- The centre piece of a steering universal joint: it links two forks at right angles and lets them bend 35 degrees. Datum: the point where its axes meet.
- Four needle cups of 10.03 mm bore run on it, with needles from 13.5 mm outward. A dimple in each cup's floor, 19 mm out, centres the piece.
- Each cup has a seal with two lips, of 9.5 and 10.7 mm bore, the larger one between 9.2 and 11.6 mm out.
- The forks are 29 mm wide inside, eased to 31 mm at the ears' tips, with 15 mm holes for the cups. The piece must go into a finished fork before the cups do.
- Load: 7.2 kN on each pin at proof torque, 16.1 mm out.
- Greased for life. 100,000 a year, two in each shaft.

Needles need a hard, smooth track, while the core has to stay tough under shock. That points to 16MnCr5, forged, turned, case-hardened to about 60 HRC and ground.

The four trunnions are 10 mm thick and end 19 mm out, on the dimples. At the root, 11.6 mm out, the proof load bends them with 7,200 × 4.5 / 98 = 330 MPa; a 0.5 mm radius there avoids a sharp corner.

Below each trunnion an 11.2 mm shoulder gives the outer seal lip its own track, 0.25 mm larger a side than the lip. Its foot, 9 mm out, is bent harder than the trunnion's root, with 7,200 × 7.1 / 138 = 370 MPa, and has the same 0.5 mm radius. The arms are 12.5 mm thick and meet in a 15 mm ball, with 1 mm fillets between them.

The arms also decide whether it can be fitted. At 12.5 mm they pass into the fork's 15 mm holes, so one pin can sink 6.7 mm deep. The opposite pin then reaches only 12.3 mm out. As it swings, its corner dips to about 15.1 mm, so it gets past its ear, which starts at 14.5 mm, only because the ear's tip is eased to 15.5 mm.

The part in FreeCAD (millimetres):

```python
"""Cross."""

import math

import FreeCAD as App
import Part
from FreeCAD import Vector

PIN_D, PIN_END, PIN_CHAMFER = 10, 19, 0.3  # trunnions
SHOULDER_D, SHOULDER_END, CROSS_ROUND = 11.2, 11.6, 0.5
ARM_D, ARM_END, HUB_R = 12.5, 9, 7.5

ORIGIN = Vector(0, 0, 0)


def line(*points):
    return Part.makePolygon([Vector(x, 0, z) for x, z in points])


def corner_round(radius, end):
    mid = CROSS_ROUND * (1 - math.sqrt(0.5))
    return Part.Arc(
        Vector(radius + CROSS_ROUND, 0, end),
        Vector(radius + mid, 0, end + mid),
        Vector(radius, 0, end + CROSS_ROUND),
    ).toShape()


profile = Part.Wire(
    [
        line(
            (0, 0),
            (ARM_D / 2, 0),
            (ARM_D / 2, ARM_END),
            (SHOULDER_D / 2 + CROSS_ROUND, ARM_END),
        ),
        corner_round(SHOULDER_D / 2, ARM_END),
        line(
            (SHOULDER_D / 2, ARM_END + CROSS_ROUND),
            (SHOULDER_D / 2, SHOULDER_END),
            (PIN_D / 2 + CROSS_ROUND, SHOULDER_END),
        ),
        corner_round(PIN_D / 2, SHOULDER_END),
        line(
            (PIN_D / 2, SHOULDER_END + CROSS_ROUND),
            (PIN_D / 2, PIN_END - PIN_CHAMFER),
            (PIN_D / 2 - PIN_CHAMFER, PIN_END),
            (0, PIN_END),
            (0, 0),
        ),
    ]
)
arm = (
    Part.Face(profile)
    .revolve(ORIGIN, Vector(0, 0, 1), 360)
    .rotated(ORIGIN, Vector(0, 1, 0), 90)
)
arms = [arm.rotated(ORIGIN, Vector(0, 0, 1), angle) for angle in (0, 90, 180, 270)]

cross = Part.makeSphere(HUB_R).rotated(ORIGIN, Vector(0, 0, 1), 45).fuse(arms)
joints = [
    edge
    for edge in cross.Edges
    if not edge.Degenerated
    and all(
        max(abs(vertex.X), abs(vertex.Y), abs(vertex.Z)) < ARM_END - 1
        for vertex in edge.Vertexes
    )
]

result = cross.makeFillet(1, joints)
Part.show(result)
```
